- Turns a robot wrist's bending drive through a right angle. A second drive passes through its middle and turns on its own.
- Datum: the point where the two gear axes cross; distances along the pinion's axis.
- Mate: a straight bevel wheel, module 3, 26 teeth, 13 mm face, 1:1.
- Outer bearings: two of 45 × 68 × 12 mm, starting at 50 and 136, in a sleeve with a 60 mm bore between them, from 62.5 to 136.
- Inner drive: two bearings of 15 × 35 × 11 mm, starting at 33 and 69, then a coupling 25 mm across from 80 to 130.
- Driving shaft: involute spline, 27.2 mm outside, module 0.8, 32 teeth, starting at 134. It slides in blind at assembly.
- Torque: 61 N m at start and stop. Runs in grease.
- The mesh must be adjustable by shims. 200 a year.

One hollow piece does three jobs: gear, shaft and housing for the inner drive. It is turned from 16MnCr5, its spline broached and its teeth milled, then case-hardened and ground on its seats.

The tooth force is 61/0.0344 = 1.8 kN at the mean pitch radius. With a form factor of 0.37 the root sees 1,800/(13 × 2.65 × 0.37) = 140 MPa, modest for this steel.

Behind the teeth a 52 mm shoulder meets the first bearing; from there a single 45 mm seat runs to the end at 154, so both bearings are pressed on from behind. The mesh is set by shims in the sleeve, in the 0.5 mm between the first bearing's outer ring and the shoulder at 62.5. A circlip groove at 148.5 leaves another 0.5 mm for shims, which only take up the end play.

The bore takes the inner bearings at 35 mm, which leaves a 5 mm wall under the outer seat. It narrows to 28 mm round the coupling. Only the last 22 mm carries the spline, with a tapered mouth that finds the shaft.

The part in build123d (millimetres):

```python
"""Axis 5 bevel pinion."""

import math
from typing import NamedTuple
from build123d import *

LEAD_IN = 0.5
RING_GRIP = 0.01  # k5 under an inner ring, N7 round an outer ring
PUSH = 0.02
SHIM = 0.5  # DIN 988, packed from 0.1 to 0.9: one sets a bevel's mesh, and a second fills what is left under its circlip
PRESSURE_ANGLE, BEVEL_PLAY, SPLINE_PLAY = 20, 0.05, 0.02  # off each tooth. The flanks are run in as hardened, since the shop grinds no teeth
SPUR_PLAY = 0.06  # modules off each tooth of a spur gear; not used here
CIRCLIP = {  # DIN 471: groove, thickness, lug's height and width, ring's width, gap, plier hole
    12: (11.5, 1, 3.3, 3.4, 1.8, 3.3, 1.7), 14: (13.4, 1, 3.5, 3.4, 2.1, 3.3, 1.7), 15: (14.3, 1, 3.6, 3.4, 2.2, 3.3, 1.7), 45: (42.5, 1.75, 6.7, 5, 4.7, 5.6, 2.5)}
CUT = Mode.SUBTRACT


def on_z(x=0, y=0, z=0, way=1):
    return Plane((x, y, z), x_dir=(1, 0, 0), z_dir=(0, 0, way))


def polar(radius, angle):
    return radius * math.cos(math.radians(angle)), radius * math.sin(math.radians(angle))


def revolved(section, plane=Plane.XY, mode=Mode.ADD):
    """A section of (radius, height) points, revolved about the plane's normal."""
    with BuildSketch(Plane(plane.origin, x_dir=plane.x_dir, z_dir=-plane.y_dir)) as sketch:
        Polygon(*section, align=None)
    revolve(sketch.sketch, Axis(plane.origin, plane.z_dir), mode=mode)


def barrel(plane, diameter, start, end, mode=Mode.ADD, end_diameter=None):
    revolved([(0, start), (diameter / 2, start), ((end_diameter or diameter) / 2, end), (0, end)], plane, mode)


def steps(start, *stages):
    """Points of a stepped line from start: (diameter, end) for a cylinder, (diameter, diameter, end) for a cone."""
    points = []
    for *diameters, end in stages:
        points += [(diameters[0] / 2, start), (diameters[-1] / 2, end)]
        start = end
    return [p for p, before in zip(points, [None] + points) if p != before]


class Turned(NamedTuple):
    """A turned shape: its outside and its bore from the low end up, and grooves (diameter, from, to) in either."""
    outside: list
    bore: list = ()
    grooves: list = ()
    bore_grooves: list = ()

    @property
    def section(self):
        """The closed section, with a lead-in on each square outer edge."""
        loop = [Vector(p) for p in dict.fromkeys([*self.outside, *reversed(self.bore or [(0, self.outside[0][1]), (0, self.outside[-1][1])])])]
        points = []
        for before, corner, after in zip(loop[-1:] + loop, loop, loop[1:] + loop[:1]):
            come, go = corner - before, after - corner
            square = come.normalized().cross(go.normalized()).Z > 0.999
            if square and corner.X > 0 and min(come.length, go.length) > 2.5 * LEAD_IN:
                points += [corner - come.normalized() * LEAD_IN, corner + go.normalized() * LEAD_IN]
            else:
                points.append(corner)
        return [(p.X, p.Y) for p in points]

    def turn(self):
        revolved(self.section)
        for diameter, start, end in self.grooves:
            revolved([(diameter / 2, start), (diameter, start), (diameter, end), (diameter / 2, end)], mode=CUT)
        for groove in self.bore_grooves:
            barrel(Plane.XY, *groove, CUT)


def clip_groove(shaft, start):
    groove, thickness, *_ = CIRCLIP[shaft]
    return groove, start, start + thickness + 0.1


def tooth_gap(module, teeth, backlash=BEVEL_PLAY):
    """The gap between two involute teeth, on the +X axis."""
    pitch = module * teeth / 2
    base, root, top = pitch * math.cos(math.radians(PRESSURE_ANGLE)), pitch - 1.25 * module, pitch + 1.3 * module

    def involute(r):
        return math.sqrt((r / base) ** 2 - 1) - math.acos(base / r)

    def flank(r, hand):
        half = (math.pi * module / 2 + backlash) / 2 / pitch + involute(max(r, base)) - involute(pitch)
        return polar(r, hand * math.degrees(half))

    with BuildSketch() as gap:
        with BuildLine():
            for hand in (1, -1):
                ThreePointArc(flank(max(base, root), hand), flank(pitch - 0.1 * module, hand), flank(top, hand))
                if base > root:
                    Line(flank(root, hand), flank(base, hand))
            Line(flank(root, 1), flank(root, -1))
            Line(flank(top, 1), flank(top, -1))
        make_face()
    return gap.sketch


class Spur(NamedTuple):
    """Involute spur teeth from start to end along Z, with a gap on +X."""
    module: float
    teeth: int
    start: float
    end: float
    play: float = 0

    @property
    def backlash(self):
        return self.play or SPUR_PLAY * self.module

    @property
    def tip(self):
        return self.module * (self.teeth + 2)

    def centres(self, mate):
        return self.module * (self.teeth + mate.teeth) / 2

    def hob(self):
        gap = tooth_gap(self.module, self.teeth, self.backlash)
        with BuildSketch(on_z(z=self.start)) as gaps:
            with PolarLocations(0, self.teeth):
                add(gap)
        extrude(gaps.sketch, amount=self.end - self.start, mode=CUT)


class Spline(NamedTuple):
    """An involute spline, centred on its flanks. It has the 20 degree teeth of the shop's hobs, and a neck for their run-out"""
    size: float
    module: float
    run_out: float

    @property
    def teeth(self):
        return round(self.size / self.module) - 2

    @property
    def bore(self):
        return round(self.size - 3.5 * self.module, 1)

    @property
    def neck(self):
        return round(self.size - 4.5 * self.module - 0.1, 1)

    def on_shaft(self, start, end):
        return Spur(self.module, self.teeth, start, end, SPLINE_PLAY)

    def way(self):
        """The opening in the hub."""
        gap = tooth_gap(self.module, self.teeth, 0)
        with BuildSketch() as way:
            Circle(self.size / 2 + 0.1)
            with PolarLocations(0, self.teeth):
                add(gap, mode=CUT)
            Circle(self.bore / 2 - 0.1)
        return way.sketch

    def broach(self, start, end):
        extrude(on_z(z=start) * self.way(), amount=end - start, dir=(0, 0, 1), mode=CUT)


MIDDLE_SPLINE = Spline(27.2, 0.8, 9)


class Mitre(NamedTuple):
    """Straight bevel teeth of a 1:1 pair, with the cones' apex at the origin and a gap on +X."""
    module: float
    teeth: int
    face: float

    @property
    def cone(self):
        return self.module * self.teeth / math.sqrt(2)

    def point(self, toe, modules):
        """A point of the heel or toe, so many modules above the pitch cone."""
        k = (1 - toe * self.face / self.cone) / math.sqrt(2)
        return (self.cone + modules * self.module) * k, (self.cone - modules * self.module) * k

    @property
    def blank(self):
        return [self.point(1, 1), self.point(0, 1), self.point(0, -2.5)]

    @property
    def dish(self):
        return [self.point(1, 1), self.point(1, -1.6)]

    def gaps(self):
        """The gap's section on the back cone, just past the toe and the heel."""
        scales = 0.95 - self.face / self.cone, 1.02
        return [Plane((0, 0, k * self.cone * math.sqrt(2)), x_dir=(1, 0, -1), z_dir=(1, 0, 1)) * tooth_gap(k * self.module, self.teeth * math.sqrt(2)) for k in scales]

    def cut(self):
        gap = loft(self.gaps(), ruled=True, mode=Mode.PRIVATE)
        with PolarLocations(0, self.teeth):
            add(gap, mode=CUT)


class Bearing(NamedTuple):
    bore: float
    outside: float
    width: float

    @property
    def land(self):
        """The inner ring's outside diameter."""
        return self.bore + 0.32 * (self.outside - self.bore)

    @property
    def seat(self):
        return self.bore + RING_GRIP

    @property
    def hub(self):
        return self.outside - RING_GRIP

    @property
    def floating(self):
        return self.outside + PUSH


B6202 = Bearing(15, 35, 11)
B6909 = Bearing(45, 68, 12)
J5_MITRE = Mitre(3, 26, 13)
MITRE_BEARINGS = (33, 69)
MITRE_CLIP = 99
MITRE_HUB = MITRE_BEARINGS[1] + B6202.width, MITRE_CLIP - SHIM  # the first is where the inner bearings end; the second is not used here
PINION_BEARINGS, PINION_END = (50, 136), 154
PINION_CLIP = PINION_BEARINGS[1] + B6909.width + SHIM
J5_PINION = Turned([*J5_MITRE.blank, *steps(J5_MITRE.blank[-1][1], (52, PINION_BEARINGS[0]), (B6909.seat, PINION_END))],
                   [*J5_MITRE.dish, *steps(J5_MITRE.dish[-1][1], (B6202.hub, MITRE_HUB[0]), (28, 132), (MIDDLE_SPLINE.bore, PINION_END - 2), (MIDDLE_SPLINE.bore, MIDDLE_SPLINE.bore + 4, PINION_END))],
                   [clip_groove(45, PINION_CLIP)])
shape = J5_PINION
teeth = J5_MITRE
spline = None
hub = MIDDLE_SPLINE

with BuildPart() as gear:
    shape.turn()
    teeth.cut()
    if spline:
        spline.hob()
    if hub:
        hub.broach(MITRE_HUB[0], PINION_END)

result = gear.part
```
